- Job: grip a flat cable where it leaves a moving carriage, so that the cable's pull never reaches its plug.
- The cable has six round cores of 0.9 mm, side by side over 5.9 mm.
- It lies on a flat steel bracket. A rigid clamp is screwed down over it until it seats on the bracket.
- The clamp has a channel 7.5 mm wide and 7 mm long, its floor 2.1 mm above the bracket. The pad lives between that floor and the cable, and must stay in the clamp when this is taken off.
- The cable's loop rolls over 353 mm of travel, many times a day, indoors.
- The cores' insulation must not be cut.
- 150 a year.

Over the cores the clamp leaves 2.1 - 0.9 = 1.2 mm. A pad of 1.5 mm is squeezed by 0.3 mm there, a fifth of its thickness. The clamp seats on steel, so the squeeze doesn't depend on how hard someone tightens the screws. I estimate that the pad presses with about 35 N; the grip is to be confirmed by a pull test.

Rubber presses on all six round cores without an edge that could cut them. EPDM ages slowly and comes as self-adhesive sheet, so the pad is simply cut out and stuck to the channel's floor.

It is 7 x 7 mm: the channel's full length, and 0.25 mm free at each side for the rubber to spread. The corners have a 0.5 mm radius.

The part in build123d (millimetres):

```python
"""Ribbon pad. Takes the rolling loop's pull off the arm board's plug"""

from build123d import *

RIBBON_CLAMP_H = 7
CORE_D = 0.9
PAD_W = 7
PAD_T = 1.5
PAD_SQUEEZE = 0.3


def block(x, y, z, mode=Mode.ADD):
    """A box between three pairs of limits."""
    with Locations((sum(x) / 2, sum(y) / 2, sum(z) / 2)):
        Box(abs(x[1] - x[0]), abs(y[1] - y[0]), abs(z[1] - z[0]), mode=mode)


def across(width, middle=0):
    return middle - width / 2, middle + width / 2


PAD_SEAT = CORE_D + PAD_T - PAD_SQUEEZE  # the floor of the ribbon clamp's channel

with BuildPart() as pad:
    block(across(PAD_W), (PAD_SEAT - PAD_T, PAD_SEAT), across(RIBBON_CLAMP_H))
    fillet(pad.edges().filter_by(Axis.Y), 0.5)

result = pad.part
```
